One hobby servo closes both jaws of a robot's pincers by winding up two aramid cords, each 0.6 mm thick. This part winds them. It goes on the servo's round nylon horn, which is 22 mm across and 2.2 mm thick, with a 9 mm hub on its back and two #2-56 clearance holes 7.6 mm from the axis. Between the horn's back and the servo's case boss there are 5 mm. A quarter turn must take in at least 14 mm of each cord, and at 0.27 N m the two together must pull at least 24 N. Stall torque is 0.82 N m. We make one a year.

The stroke asks for a winding radius of at least 8.9 mm, the pull for at most 11.2 mm. A groove of 19.4 mm diameter puts the cords' centres at 10 mm: 15.7 mm of cord in a quarter turn, and 27 N.

It sits behind the horn, round the hub with a 9.1 mm bore that centres it. At 3.2 mm thick it clears the case by 1.8 mm. The groove is 1.5 mm wide, so both cords lie side by side, between rims 1.1 mm high.

The horn's screws go into two threads in the pulley, with 1 mm of metal left under the groove. A 1.5 mm hole parallel to the axis breaks into the groove's floor; the cords pass through it and are knotted behind, so they can't slip at stall. The round form is turned from 6061 bar, then the holes are drilled and tapped.

The model, in CadQuery:

```python
"""Pulley."""

import cadquery as cq

NO2_D = 2.18  # #2-56
HORN_R = 7.6
HORN_HOLES = [(-HORN_R, 0), (HORN_R, 0)]
HUB_HOLE = 9.1
PULLEY_D = 21.6
PULLEY_T = 3.2
GROOVE_D = 19.4
GROOVE_W = 1.5
KNOT_HOLE = (9.2, 1.5)

a, b = (PULLEY_T - GROOVE_W) / 2, (PULLEY_T + GROOVE_W) / 2
pulley = (
    cq.Workplane("XZ")
    .polyline(
        [
            (HUB_HOLE / 2, 0),
            (PULLEY_D / 2, 0),
            (PULLEY_D / 2, a),
            (GROOVE_D / 2, a),
            (GROOVE_D / 2, b),
            (PULLEY_D / 2, b),
            (PULLEY_D / 2, PULLEY_T),
            (HUB_HOLE / 2, PULLEY_T),
        ]
    )
    .close()
    .revolve(360, (0, 0), (0, 1))
    .faces(">Z")
    .workplane(origin=(0, 0, PULLEY_T))
    .pushPoints(HORN_HOLES)
    .hole(NO2_D)
    .pushPoints([(0, KNOT_HOLE[0])])
    .hole(KNOT_HOLE[1])  # opens into the groove; both cords are knotted behind it
)

result = pulley
```
